A servo's case is closed from below by this part, which also supports the circuit board. Heights run from the base, z = 0; plan positions from the body's centre; mm.
- Meets a 40.5 x 20.2 metal case at z = 2.8. The case has a 37.8 x 17.5 rebate, 0.9 deep, to centre on.
- Board underside at z = 2.8; solder points hang down to z = 1.6. A 28 x 15 x 0.5 insulating pad lies under them.
- Four 1.8 screws at (±17.55, ±7.4), heads 4 across and 1.0 high, must not stand below the base. Each has a 2.2 x 0.5 O-ring under its head.
- An O-ring of 0.6 cord seals the joint to the case. At one end the case's rim has a 5.6 wide notch for the lead; a rubber grommet fills it, and its flat foot, also at z = 2.8, presses on the O-ring.
- It carries the screws' clamp, none of the servo's torque.
- Dust and light damp, -10 to 60 °C.
- 20,000 a year.

A shallow tray with seal grooves and screw seats in one shot points to moulding, in PA6-GF30 for stiffness under the screws. I make both ends alike, so it cannot be fitted the wrong way round.

The floor is 1.0 thick. With the pad on it, the lowest solder points have only 0.1 of air, and the pad insulates them if they touch. The joint's groove is 0.47 deep, which squeezes the 0.6 cord by 22%, and it runs unbroken outside the screws. That leaves only 0.47 of wall between groove and screw hole, the part's weak spot.

The screw heads seat at z = 1.3 in relieved corners, so they end 0.3 above the base. Glands 0.4 deep squeeze their rings by 20%. Collars round the screws, 0.85 high, enter the case's rebate with 0.1 play a side and centre the cover.

CAD program (build123d, mm):

```python
"""Bottom cover. Alike at both ends, so it fits either way round."""

import math
from build123d import *

LENGTH = 40.5
WIDTH = 20.2
CORNER = 1.5
INSIDE_R = 0.4  # inside corners of the mouldings
Z_CASE = 2.8
SCREW_INSET = 2.7  # four case screws, from both walls
SCREW_X, SCREW_Y = LENGTH / 2 - SCREW_INSET, WIDTH / 2 - SCREW_INSET
CORNERS = [(sx, sy) for sx in (-1, 1) for sy in (-1, 1)]
REBATE_R = 1.6
BOARD_WALL, BOARD_PLAY = 1.35, 0.1  # the lower rebate locates the board and the bottom cover's collars
DECK_PLAY = 0.03  # added to WALL, it places the inner wall of the seal groove
WALL = 1.2
SIDE_TAPER = 12  # flanks of the collars
SEAL_DEPTH = 0.47
SEAL_LAND, SEAL_INSET = 0.45, WALL + DECK_PLAY  # outer and inner wall of the case seal's groove, from the body's edge; the ring is stretched 2% round the inner one
SCREW_GLAND_D = 3.2
SCREW_GLAND_DEPTH = 0.4
FOOT_H, FOOT_X, FOOT_Y, FOOT_TAPER = 1.3, 16.1, 5.8, 14  # the corners are relieved for the screw heads
FLOOR, CLEARANCE_D, HEAD_ROOM_D = 1.0, 2.0, 4.3
COLLAR_D, COLLAR_H, COLLAR_CUT = 4.2, 0.85, 0.7  # set the cover in the middle case, and carry each screw's clamp once the rim has shut
TRAY_INSET, TRAY_X, TRAY_Y = 2.05, 14.6, 4.4  # room under the board, and where the corner lands begin
SCREWS = [(sx * SCREW_X, sy * SCREW_Y) for sx, sy in CORNERS]
UP = (Align.CENTER, Align.CENTER, Align.MIN)
DOWN = (Align.CENTER, Align.CENTER, Align.MAX)


def tan(degrees):
    return math.tan(math.radians(degrees))


def outline(inset=0.0, radius=None):
    """The body's section, set in by so much."""
    with BuildSketch() as sketch:
        RectangleRounded(LENGTH - 2 * inset, WIDTH - 2 * inset, radius or CORNER - inset)
    return sketch.sketch


def seal_line(inset):
    """The body's section, set in by so much, with corners that curve round the case screws."""
    return outline(inset, SCREW_INSET - inset)


def corner_notches(x, y, radius):
    """What lies beyond x and y in all four corners."""
    with BuildSketch() as sketch:
        with Locations([(sx * (x + 4), sy * (y + 4)) for sx, sy in CORNERS]):
            RectangleRounded(8, 8, radius)
    return sketch.sketch


with BuildPart() as cover:
    extrude(Pos(0, 0, FOOT_H) * outline(), Z_CASE - FOOT_H)
    extrude(Pos(0, 0, FOOT_H) * (outline() - corner_notches(FOOT_X - 0.5, FOOT_Y - 0.3, 1.6)), FOOT_H, dir=(0, 0, -1), taper=FOOT_TAPER)
    # groove for the case seal, unbroken all round
    extrude(Pos(0, 0, Z_CASE) * (seal_line(SEAL_LAND) - seal_line(SEAL_INSET)), SEAL_DEPTH, dir=(0, 0, -1), mode=Mode.SUBTRACT)
    # tray under the board, which lies on its rim and on the four corner lands
    with BuildPart(mode=Mode.SUBTRACT) as tray:
        extrude(Pos(0, 0, FLOOR) * (outline(TRAY_INSET, 0.5) - corner_notches(TRAY_X, TRAY_Y, 2.4)), Z_CASE - FLOOR, dir=(0, 0, 1))
        fillet(tray.edges().group_by(Axis.Z)[0], INSIDE_R)
    # collars, trimmed to enter the middle case's rebate
    with BuildPart():
        extrude(Pos(0, 0, Z_CASE) * outline(BOARD_WALL + BOARD_PLAY, REBATE_R), COLLAR_H, taper=SIDE_TAPER)
        with BuildSketch(Plane.XY.offset(Z_CASE)):
            with Locations(SCREWS):
                Circle(COLLAR_D / 2)
            add(corner_notches(SCREW_X - COLLAR_CUT, SCREW_Y - COLLAR_CUT, 0.1), mode=Mode.SUBTRACT)
        extrude(amount=COLLAR_H, mode=Mode.INTERSECT)
    with Locations([(x, y, FOOT_H) for x, y in SCREWS]):
        Hole(CLEARANCE_D / 2)
        Cylinder(SCREW_GLAND_D / 2, SCREW_GLAND_DEPTH, align=UP, mode=Mode.SUBTRACT)
        Cone(HEAD_ROOM_D / 2 + FOOT_H * tan(FOOT_TAPER), HEAD_ROOM_D / 2, FOOT_H, align=DOWN, mode=Mode.SUBTRACT)

result = cover.part
```
